Design the corner piece that joins a rotor arm and a landing leg to a drone's frame. This hand fits rear left and, turned half round, front right: 3,000 a year.

The datum is where the arm's axis meets the beam's upright outer face. The arm heads outboard, 43° from the beam, rises 3° and is rolled 5° about its axis, top leaning toward the beam.

- Beam face: 50 mm up and down, 53 mm outboard. M8 positions lie 38 mm above and below, at 42 mm inboard (threads behind the face) and 43 mm outboard (reached only from behind). Cables come through a 50 mm port at the datum.
- Arm: 50 mm tube, inner end at 34.5 mm.
- Leg: 30 mm tube, parallel, 47 mm below; straight from 23 to 68 mm.
- Both tubes have a 6.2 mm hole at 52 mm, square to the arm.

The rotor lifts 402 N at 781 mm. A standing leg carries 220 N. Wet, outdoors.

Two tubes and a flange meet here at compound angles, so I cast the shape and machine only seats and holes. A gravity die in A356 suits 3,000 a year. Barrel, leg boss and haunch all draw along the arm with 1.5° of draft.

The tube sits in a 50.2 mm bore, 61 mm deep, that leaves a glue gap and ends in a shoulder; the cables pass through the cored hole behind it. The wall is 4.4 mm at the mouth and thickens toward the beam. The leg has a 30.4 mm bore, 42 mm deep. One M6 bolt between two spot faces holds both tubes.

Lift turns the 8 mm flange on the beam with 402 × 0.781 × sin 43° = 214 N m. Over 76 mm between the screw rows that is 2.8 kN, shared by two M8. The inboard holes are plain. The outboard ones are threaded 18 mm deep, so the haunch above and a boss below give them metal. Powder coat keeps the wet off.

CAD program (FreeCAD, mm):

```python
"""Socket left."""

import math
import FreeCAD as App
import Part
from FreeCAD import Vector

ROOT = (190, 195, 10)  # where an arm's axis leaves the cross beam
BEAM_HALF = 243
BEAM_HEIGHT = 100
SIDE_X = 148
BOLT_Z, OUTER_BOLT_X = 38, 233
BEAM_TOP = ROOT[2] + BEAM_HEIGHT / 2
ARM_SPREAD, ARM_RISE, ARM_ROLL = 43, 3, 5  # degrees; they keep the circles swept by the front and the rear rotor 60 mm apart
TUBE_D = 50
GLUE_PLAY = 0.2
LEG_PLAY = 0.4
SOCKET_LENGTH, SOCKET_SIZE, SOCKET_BEVEL, SOCKET_FLANGE, FLANGE_INNER_X = 95, 59, 12, 8, 138
STUB_SEAT, LEG_SEAT, LEG_BOSS, LEG_DROP = 34, 22, 64, 47
SOCKET_BOLT_X, HAUNCH_TOP, HAUNCH_END, FLANGE_THREAD = 52, 45, 62, 18
SKID_D = 30
BOTH = (-1, 1)
X, Y, Z = Vector(1, 0, 0), Vector(0, 1, 0), Vector(0, 0, 1)


def sin(degrees):
    return math.sin(math.radians(degrees))


def cos(degrees):
    return math.cos(math.radians(degrees))


def tan(degrees):
    return math.tan(math.radians(degrees))


def hole(at, along, d, depth, draft=0):
    """The round tool for a hole; draft narrows it away from its mouth."""
    if draft:
        return Part.makeCone(d / 2, d / 2 - depth * tan(draft), depth, at, along)
    return Part.makeCylinder(d / 2, depth, at, along)


def rounded(corners, r, x, grow=0):
    """The outline of a convex polygon with rounded corners, square to the arm at x and offset outwards by grow.

    The corners run counterclockwise as seen from the arm's end.
    """
    points = [Vector(x, u, v) for u, v in corners]
    arcs = []
    for i, corner in enumerate(points):
        a = (corner - points[i - 1]).normalize()
        b = (points[(i + 1) % len(points)] - corner).normalize()
        centre = corner + (b - a) * (r / a.cross(b).Length)
        arcs.append([centre + n.normalize() * (r + grow) for n in (a.cross(X), a - b, b.cross(X))])
    edges = []
    for arc, following in zip(arcs, arcs[1:] + arcs[:1]):
        edges.append(Part.Arc(*arc).toShape())
        edges.append(Part.LineSegment(arc[2], following[0]).toShape())
    return Part.Wire(edges)


def rectangle(u, v, width, height):
    """The corners of a rectangle around (u, v)."""
    w, h = width / 2, height / 2
    return [(u - w, v - h), (u + w, v - h), (u + w, v + h), (u - w, v + h)]


def mirrored(half):
    """The corners of an outline that is symmetric about its second axis."""
    return [*half, *((-u, v) for u, v in reversed(half) if u)]


def arm_root(sx, sy):
    """An arm's frame at the cross beam, in the body's."""
    heading = math.degrees(math.atan2(sy * sin(ARM_SPREAD), sx * cos(ARM_SPREAD)))
    turn = App.Rotation(Z, heading) * App.Rotation(Y, -ARM_RISE) * App.Rotation(X, sx * sy * ARM_ROLL)
    return App.Placement(Vector(sx * ROOT[0], sy * ROOT[1], ROOT[2]), turn)


CAST_DRAFT = 1.5
SOCKET_PADS = (HAUNCH_TOP - 1, -LEG_DROP - 17.5)  # spot faces for the bolt through stub and leg


def drafted(corners, r, x, length):
    """A rounded prism from x back towards the cross beam, widened by the casting draft."""
    return Part.makeLoft([rounded(corners, r, x), rounded(corners, r, x - length, length * tan(CAST_DRAFT))], True, True)


def on_bevel(edge):
    """Whether an edge of the barrel's outline lies on one of its four bevels."""
    centre = edge.CenterOfMass
    return abs(abs(centre.y) - abs(centre.z)) < 0.01


def socket_frame(hand):
    """The body's frame as seen from the socket of a rear arm (hand 1: left)."""
    return arm_root(hand, 1).inverse()


def socket_casting(hand):
    """x runs along the arm from the cross beam."""
    body, half, back = socket_frame(hand), SOCKET_SIZE / 2, ROOT[1]
    corners = mirrored([(half - SOCKET_BEVEL, -half), (half, SOCKET_BEVEL - half), (half, half - SOCKET_BEVEL), (half - SOCKET_BEVEL, half)])
    mouth = rounded(corners, 6, SOCKET_LENGTH)
    foot = rounded(corners, 6, SOCKET_LENGTH - 150, 150 * tan(CAST_DRAFT))
    # the bevels are planes, the sides and the rounded corners spline surfaces
    foot = Part.Wire([e if on_bevel(e) else e.toNurbs().Edges[0] for e in foot.OrderedEdges])
    barrel = Part.makeLoft([mouth, foot], True, True)
    barrel = barrel.makeChamfer(2, [e for e in barrel.Edges if e.CenterOfMass.x > SOCKET_LENGTH - 0.01])
    leg = drafted(rectangle(0, 9 - LEG_DROP, 37, 55), 13, LEG_BOSS, 110)

    # the haunch blends the barrel into the flange, and takes the upper outer screw
    haunch = drafted(
        mirrored([(half - 1.5, 8), (half - 3.5, HAUNCH_TOP - 6), (half - 9, HAUNCH_TOP - 0.5)]),
        4, SOCKET_LENGTH - 5, 140)
    above = Part.makeBox(300, 300, 150, Vector(-150, -150, 0))
    above.Placement = App.Placement(Vector(HAUNCH_END, 0, HAUNCH_TOP), App.Rotation(Z, Vector(cos(40), 0, sin(40))))
    haunch = haunch.cut(above)

    # the boss for the lower outer screw
    screw_boss = drafted(rectangle(-hand * 21, -32, 24, 28), 7, SOCKET_BOLT_X - 2, 60)

    socket = barrel.fuse(leg).removeSplitter()
    socket = socket.fuse(haunch).removeSplitter()
    socket = socket.fuse(screw_boss).removeSplitter()
    beam_side = Part.makeBox(400, 200, 400, Vector(hand * ROOT[0] - 200, back - 200, ROOT[2] - 200))
    socket = socket.cut(beam_side.transformed(body.toMatrix()))

    low, high, front = ROOT[2] - BEAM_HEIGHT / 2 + 2, BEAM_TOP - 2, ROOT[1] + SOCKET_FLANGE
    outline = [(back, low), (front, low + 1), (front, high), (back, high), (back, low)]
    plate = Part.Face(Part.makePolygon([Vector(hand * FLANGE_INNER_X, y, z) for y, z in outline]))
    plate = plate.extrude(Vector(hand * (BEAM_HALF - FLANGE_INNER_X), 0, 0))
    socket = socket.fuse(plate.transformed(body.toMatrix())).removeSplitter()

    socket = socket.cut(hole(Vector(SOCKET_LENGTH, 0, 0), -X, TUBE_D - 2, 150, CAST_DRAFT))
    socket = socket.cut(hole(Vector(LEG_BOSS, 0, -LEG_DROP), -X, SKID_D - 2, 110, CAST_DRAFT))
    return socket.removeSplitter()


hand = 1

body = socket_frame(hand)
part = socket_casting(hand)
holes = []
for mouth, seat, z, d in ((SOCKET_LENGTH, STUB_SEAT, 0, TUBE_D + GLUE_PLAY), (LEG_BOSS, LEG_SEAT, -LEG_DROP, SKID_D + LEG_PLAY)):
    holes.append(hole(Vector(mouth, 0, z), -X, d, mouth - seat))
    holes.append(hole(Vector(mouth, 0, z), -X, d + 0.8, 1, 45))
for z in BOTH:
    for x, d, depth in ((SIDE_X, 9, SOCKET_FLANGE), (OUTER_BOLT_X, 8, FLANGE_THREAD)):
        at = body.multVec(Vector(hand * x, ROOT[1], ROOT[2] + z * BOLT_Z))
        holes.append(hole(at, body.Rotation.multVec(Y), d, depth))
holes.append(hole(Vector(SOCKET_BOLT_X, 0, SOCKET_PADS[0]), -Z, 6.2, SOCKET_PADS[0] - SOCKET_PADS[1]))
for z in SOCKET_PADS:
    holes.append(hole(Vector(SOCKET_BOLT_X, 0, z), Vector(0, 0, z), 16, 6))
for tool in holes:
    part = part.cut(tool)

result = part.removeSplitter()
Part.show(result)
```
